A bench rack for 96 pipette tips stands on this tub, which carries a removable deck and a loose lid. Datum: centre of the underside; x short way, y long way, z up, in mm.

- Tips: 8 x 12 at pitch 9, 5 thick, points at z = 4; keep 2 clear below them.
- Deck: foot 81.0 x 117.8 at z = 36, widening upward 3° a side; play 0.25. It presses down with 85 N. Latch roots hang to z = 28 within x = ±9.5.
- Deck barbs, one per end: 10 wide, flat top at z = 48.5, tips at y = ±59.8. They spring inward and must hold by 0.8. Round each barb the deck's end is open, 16.4 wide, from z = 36 up.
- Lid: inside 87.8 x 124.6 at z = 58, the rim's height; play 0.3. Six ribs, 1 thick, end at z = 54 by the long walls, at y = -33, 3 and 39. Turned 180°, it must sit 3 higher and let steam in. Its mouth is then at z = 44.3.
- Stacking: foot within 81.9 x 118.7.
- Steam at 121 °C; 500,000 a year.

The tub has to hold up a deck at z = 36 without thick ledges, so its walls are folded inward as twelve panels, 3.5 mm deep. Their 1.4 mm tops are the shoulders, and the tips still pass with over 1 mm to spare.

PP stands the steam. It is injection moulded, parted at the rim, with 3° draft and the panels open downward. The end walls are 1.7 mm, against 1.4 mm at the sides, because the barbs push on them.

A ramped pad in each end wall guides the barb into an 11 x 2.5 mm window, whose upper edge is 0.35 mm above the barb's top. Each window needs a slide, and lies above the lid's mouth even when the lid is raised.

Corner posts centre the lid. Between them the long walls stand back 0.3 mm and end at z = 57. Notches 3 mm deep take the lid's ribs; turned round, the ribs stand on the wall and the lid vents.

The floor rises to z = 2 in the middle, over a 0.6 mm recess that makes the tub stand on its border.

The model, in CadQuery:

```python
"""Base."""

from math import radians, tan

import cadquery as cq

DRAFT, POST_DRAFT, RIB_DRAFT, NOTCH_DRAFT = 3, 1, 0.5, 5
SLOPE, POST_SLOPE, RIB_SLOPE, NOTCH_SLOPE = (tan(radians(angle)) for angle in (DRAFT, POST_DRAFT, RIB_DRAFT, NOTCH_DRAFT))
TIP_HANG = 46
TIP_CLEAR = 2
RIM_W, RIM_L, CORNER_R, INSIDE_R = 86.6, 124, 1, 0.6
WALL, END_WALL = 1.4, 1.7  # the ends bear the latches' push
DECK_DROP = 8  # from the rim to the deck's top
POST_L, POST_OUT, POST_UP = 6, 0.3, 1  # corner posts centre the lid and leave a steam gap along the sides
NOTCH_W, NOTCH_DEPTH, NOTCH_PITCH, NOTCH_SHIFT = 2.6, 3, 36, 3  # off centre: the turned lid's ribs miss them
PANEL_W, PANEL_DEPTH = 14, 3.5  # inset panels, whose tops carry the deck's skirt and ribs
SIDE_PANELS, SIDE_PANEL_PITCH, END_PANEL_PITCH = 4, 27, 45
RECESS_W, RECESS_L, RECESS_H = 60, 96, 0.6  # under the floor, so that it stands on its border
CATCH_W, CATCH_IN, CATCH_LAND, CATCH_RAMP = 14.5, 0.8, 0.5, 1  # a pad inside each end wall, over which the barb clicks
WINDOW_W, WINDOW_H, CATCH_PLAY = 11, 2.5, 0.35  # in the pad; the lid's skirt covers it either way round
DECK_Z = RECESS_H + WALL + TIP_CLEAR + TIP_HANG
BASE_H = DECK_Z + DECK_DROP
FOOT_W, FOOT_L = RIM_W - 2 * BASE_H * SLOPE, RIM_L - 2 * BASE_H * SLOPE
SIDE_Z = BASE_H - POST_UP
DECK_PLAY = 0.25
DECK_H = 14
BARB_DROP = 1.5
SHOULDER_Z = DECK_Z - DECK_H
DECK_L = RIM_L - 2 * (END_WALL + DECK_DROP * SLOPE + DECK_PLAY)
CATCH_Y, CATCH_Z = DECK_L / 2 + DECK_PLAY - BARB_DROP * SLOPE - CATCH_IN, DECK_Z - BARB_DROP + CATCH_PLAY


def frustum(width, length, z0, z1, slope=SLOPE):
    """A box that is width x length at z = 0 and widens upward by the draft, taken from z0 to z1."""
    return (
        cq.Workplane("XY", origin=(0, 0, z0))
        .rect(width + 2 * z0 * slope, length + 2 * z0 * slope)
        .workplane(offset=z1 - z0)
        .rect(width + 2 * z1 * slope, length + 2 * z1 * slope)
        .loft(ruled=True)
    )


def panels(grow):
    """The wall panels: as seen from outside, or grown by the wall, from inside."""
    across, along = 3 * PANEL_DEPTH + 2 * grow, PANEL_W + 2 * grow
    return (
        cq.Workplane("XY")
        .rarray(FOOT_W + PANEL_DEPTH, SIDE_PANEL_PITCH, 2, SIDE_PANELS)
        .rect(across, along)
        .rarray(END_PANEL_PITCH, FOOT_L + PANEL_DEPTH, 2, 2)
        .rect(along, across)
        .extrude(SHOULDER_Z - WALL + grow, taper=DRAFT)
    )


def recess(grow):
    """The hollow under the floor, or grown by the wall, the raised floor inside."""
    return (
        cq.Workplane("XY")
        .rect(RECESS_W + 3 * grow, RECESS_L + 3 * grow)
        .extrude(RECESS_H + grow, taper=45)
    )


def catch():
    """The pad of the +y wall: a ramp on top, then a nearly upright face that runs out into the wall."""
    height = DECK_Z / 2
    spread = 2 * height * RIB_SLOPE
    return (
        cq.Workplane("XY", origin=(0, CATCH_Y + WALL / 2, CATCH_Z + CATCH_LAND + CATCH_RAMP - height))
        .rect(CATCH_W + spread, WALL + spread)
        .workplane(offset=height)
        .rect(CATCH_W, WALL)
        .loft(ruled=True)
        .faces(">Z")
        .edges("<Y")
        .chamfer(CATCH_RAMP)
    )


def base_room():
    """The inside of the tub."""
    pad = catch()
    return (
        frustum(FOOT_W - 2 * WALL, FOOT_L - 2 * END_WALL, WALL, BASE_H)
        .cut(panels(WALL))
        .cut(recess(WALL))
        .edges("not >Z")
        .fillet(INSIDE_R)
        .cut(pad)
        .cut(pad.mirror("XZ"))
    )


def window(reach):
    """The catch window of the +y wall, from just inside its pad outward."""
    spread = 2 * reach * RIB_SLOPE
    return (
        cq.Workplane("ZX", origin=(0, CATCH_Y - CATCH_IN, CATCH_Z - WINDOW_H / 2))
        .rect(WINDOW_H, WINDOW_W)
        .workplane(offset=reach)
        .rect(WINDOW_H + spread, WINDOW_W + spread)
        .loft(ruled=True)
    )


def notch(y, z, width, depth):
    """A drafted notch across both long sides, width wide at its mouth at z."""
    top, bottom = width / 2, width / 2 - depth * NOTCH_SLOPE
    return (
        cq.Workplane("YZ")
        .polyline([(y - top, z), (y - bottom, z - depth), (y + bottom, z - depth), (y + top, z)])
        .close()
        .extrude(RIM_W, both=True)
    )


side_l = RIM_L - 2 * POST_L
base = frustum(FOOT_W + 2 * POST_OUT, FOOT_L, 0, BASE_H).edges("not >Z").fillet(CORNER_R)

# Long sides, set back and lowered between the corner posts
setback = (
    cq.Workplane("XY")
    .moveTo((FOOT_W + WALL) / 2, 0)
    .rect(WALL, side_l + 2 * BASE_H * POST_SLOPE)
    .workplane(offset=BASE_H)
    .moveTo((RIM_W + WALL) / 2, 0)
    .rect(WALL, side_l)
    .loft(ruled=True)
)
base = base.cut(setback).cut(setback.mirror("YZ"))
base = base.cut(notch(0, BASE_H, side_l, POST_UP))

# Notches for the lid's ribs
for y in (-NOTCH_PITCH, 0, NOTCH_PITCH):
    base = base.cut(notch(NOTCH_SHIFT + y, SIDE_Z, NOTCH_W, NOTCH_DEPTH))

hollows = panels(0).edges("not <Z").fillet(INSIDE_R)
base = base.cut(hollows).cut(base_room()).cut(recess(0))

opening = window(3 * END_WALL)
base = base.cut(opening).cut(opening.mirror("XZ"))

result = base
```
